A free-running wheel measures how far the robot has gone along its rail. Design its tread.

The hub is steel, 88 mm across and 22 wide. It turns on an upright axis and is pressed lightly, with about 10 N, against the flat painted web of an I-beam. The arm that carries it gives way, so the finished diameter is yours to choose up to 110; the controller is told the circumference. An encoder in the hub gives 4,096 counts a turn. Between rail tags 30 m apart the error should stay under 0.5 m as the tread wears.

Speed is 0.6 m/s, on wet, dusty paint. We need 100 a year, and the repair shop will change hub and tread together.

With only 10 N on it, the tread needs grip and a diameter that stays put. I mould polyurethane of 92 Shore A straight on the hub: it grips paint better than steel does, and is hard enough not to flatten at this load.

The outside is 100 mm, so the layer is 6 mm thick and one turn is 314 mm. A count is then 0.08 mm, far finer than needed. Wear matters more: 1 mm off the diameter is 1%, or 0.3 m over the 30 m between tags, still under the 0.5 m allowed. At 98.4 mm across the error reaches 0.5 m, long before the layer is worn through. So at 99 mm the repair shop must change hub and tread, or the controller must be told the new circumference. A smaller wheel would lose a larger share for the same wear.

The tread is cylindrical and as wide as the hub, 22 mm, with 1.5 mm chamfers at both edges.

The part in build123d (millimetres):

```python
"""Meter tyre."""

from build123d import *

METER_D = 100
METER_W = 22
METER_HUB_D = 88


def outline(points, plane=Plane.XY, r=0):
    """A polygon; a third number on a point, or r, rounds that corner."""
    with BuildSketch(plane) as sketch:
        with BuildLine():
            Polyline(*[p[:2] for p in points], close=True)
        make_face()
        radii = [p[2] if len(p) > 2 else r for p in points]
        for radius in sorted(set(radii) - {0}):
            places = [Vector(p[:2]) for p, size in zip(points, radii) if size == radius]
            fillet([corner for corner in sketch.vertices() if any((Vector(corner) - at).length < 0.001 for at in places)], radius)
    return sketch.sketch


def half_section(points, edge=0.5):
    """A turned piece's section from (diameter, z) points, counter-clockwise; outside corners get a lead-in chamfer."""
    ring, section = [Vector(p[0] / 2, p[1]) for p in points], []
    for k, p in enumerate(ring):
        before, after = p - ring[k - 1], ring[(k + 1) % len(ring)] - p
        size = points[k][2] if len(points[k]) > 2 else edge
        square = abs(before.normalized().dot(after.normalized())) < 0.2 and before.cross(after).Z > 0
        if size and square and p.X > 0 and min(before.length, after.length) > 2.1 * size:
            section += [p - before.normalized() * size, p + after.normalized() * size]
        else:
            section.append(p)
    return outline([(p.X, p.Y) for p in section], Plane.XZ)


hub_d = METER_HUB_D
d = METER_D
width = METER_W
edge = 1.5

with BuildPart() as ring:
    revolve(half_section([(hub_d, 0), (d, 0, edge), (d, width, edge), (hub_d, width)], 0))

result = ring.part
```
